Two upright rails form the fixed stage of a forklift's telescopic mast; this is one of them. The next stage rolls up and down inside it.

- It stands on a foot plate and ends under a cap plate 3,460 mm higher. Both are welded on.
- Rollers of 123.2 mm diameter, 37 mm wide, run in it. Their middle lies 40 mm from the rail's back. Each presses fore or aft with up to 32 kN.
- The next stage's rail has its back 65 mm from this one's back, and must pass freely.
- A hollow section, 150 mm deep and 50 wide, is welded along the back.
- At the top sits a slide pad, 123 × 45 × 46.5 mm, lying against the rail's inside. A 16 mm m6 pin runs fore and aft through its middle, 18 mm below the rail's end; the rail must grip it.
- Greased, indoors, 120 a year.

Rollers that press both fore and aft want a track on each side, so the natural shape is a channel. This one is 160 × 60 mm with 18 mm flanges and web, in S355 that welds readily to foot, cap and column. It is sawn to 3,460 mm.

The inside is 124 mm wide, which gives the rollers 0.8 mm of play. The flanges are 60 mm long and so carry the full roller width, yet leave 5 mm to the next rail.

At the flange's root the roller has a lever of 22 mm: 32 kN × 22 mm is 0.7 kN m, and with so short a lever it spreads over only about 60 mm of rail, which makes some 220 MPa. S355 of this thickness yields at 345 MPa, so the flange holds. Contact pressure is higher, about 720 MPa, so track wear should be watched in tests.

The only machining is one cross bore near the top, through both flanges. It is reamed to 15.97 mm, so that an m6 pin is always tight.

CAD program (CadQuery, mm):

```python
"""Outer rail."""

import cadquery as cq

PLATE = 25
BELLY_Z = 90
BELLY_T = 20
BELLY_TOP = BELLY_Z + BELLY_T
GAP = 0.5
RAIL_D = 160
RAIL_W = 60
RAIL_T = 18
RAIL_PITCH = RAIL_W + 5
FOOT_TOP = BELLY_TOP + PLATE
MAST_TOP = 3595
TOP_PAD_DROP = 18
PAD_ROOM = RAIL_PITCH - RAIL_T - GAP
PAD_PIN_D = 16
SLIP = 0.03
PAD_PIN_BORE = PAD_PIN_D - SLIP


def rail(length):
    """A rolled mast channel: its back on y = 0, open toward +y."""
    channel = (
        cq.Workplane("XY")
        .box(RAIL_D, RAIL_W, length, centered=(True, False, False))
        .cut(
            cq.Workplane("XY", origin=(0, RAIL_T, 0))
            .box(RAIL_D - 2 * RAIL_T, RAIL_W - RAIL_T, length, centered=(True, False, False))
        )
    )
    pin_bore = (
        cq.Workplane("YZ")
        .moveTo(RAIL_T + PAD_ROOM / 2, length - TOP_PAD_DROP)
        .circle(PAD_PIN_BORE / 2)
        .extrude(RAIL_D / 2, both=True)
    )
    return channel.cut(pin_bore)


result = rail(MAST_TOP - FOOT_TOP)
```
